Two clamp levers turn on a 10 mm pin, and this spring must push them apart behind it so that their forks close in front. In the closed position it has to give at least 1.4 N m, and after the levers are squeezed 14° further no more than 6 N m. Measured from the pin's axis, the levers' flat inner faces lie 14.1 mm above and below and run about 20 mm back, and their ears leave 39 mm along the pin; the clamp is wiped with ethanol and may catch drops of solvent, and 6,000 springs are needed yearly.

Drops and wiping call for stainless spring wire. The room allows a coil of 15.5 mm mean diameter, which leaves a bore of 11.7 mm round the pin. About 8.4 turns at a 4 mm pitch take 37.5 mm of the 39 mm.

Wire of 3.8 mm gives about 81 N mm a degree. Made 33° more open than it sits, the spring delivers 81 × 33 = 2.7 N m closed and 81 × 47 = 3.8 N m when squeezed. Wire of 3 mm would give only 1.0 N m closed.

The bending stress at full squeeze is 32 × 3,800 / (π × 3.8³) = 705 MPa, or about 860 MPa at the inside of the coil. The load winds the coil tighter, the direction that coiled wire bears best.

Each leg is 20 mm long and turns inward to a foot parallel to the pin. The foot lies flat on the lever, where a cut wire end would dig in.

The part in build123d (millimetres):

```python
"""Torsion spring, drawn as it sits in the closed clamp; it is made with its legs 33 degrees further open.

The pin's axis is Z, the levers' inner faces lie toward +Y and -Y, and the legs run back toward -X.
"""

from math import asin, atan2, cos, degrees, hypot, radians, sin
from build123d import *

FLANGE_T = 13.5
FACE_GAP = 0.13  # left between the two flanges that the forks grip
CROWN_H, CROWN_L, CROWN_R = 0.6, 29, 200  # each prong is crowned, and lies across the flange at its centre line
GRIP = FLANGE_T + FACE_GAP / 2 + CROWN_H - CROWN_R * (CROWN_H / CROWN_L) ** 2 / 2
WIRE = 3.8
COIL_R = 7.75
COIL_PITCH = 4
COILS = 8
LEG, FOOT = 20, 5  # each leg turns inward to a foot that lies flat on its lever
SPLAY = degrees(asin((GRIP - WIRE / 2) / hypot(LEG, COIL_R)) - atan2(COIL_R, LEG))
WRAP = 360 * COILS + 180 - 2 * SPLAY
COIL_L = COIL_PITCH * WRAP / 360


def spring_path():
    """Foot and leg, coil, leg and foot, about Z."""
    coil = Rot(Z=SPLAY - 90) * Helix(COIL_PITCH, COIL_L, COIL_R, center=(0, 0, -COIL_L / 2))
    ankle = coil @ 0 - Vector(cos(radians(SPLAY)), sin(radians(SPLAY))) * LEG
    leg = FilletPolyline(ankle + (0, 0, COIL_R + FOOT), ankle, coil @ 0, radius=COIL_R)
    return leg, coil, Rot(X=180) * leg


first, coil, last = spring_path()
with BuildPart() as spring:
    for run, heading in ((first, first % 0), (coil, first % 1), (last, last % 0)):
        with BuildSketch(Plane(run @ 0, z_dir=heading)):
            Circle(WIRE / 2)
        sweep(path=run, is_frenet=run is coil)

result = spring.part
```
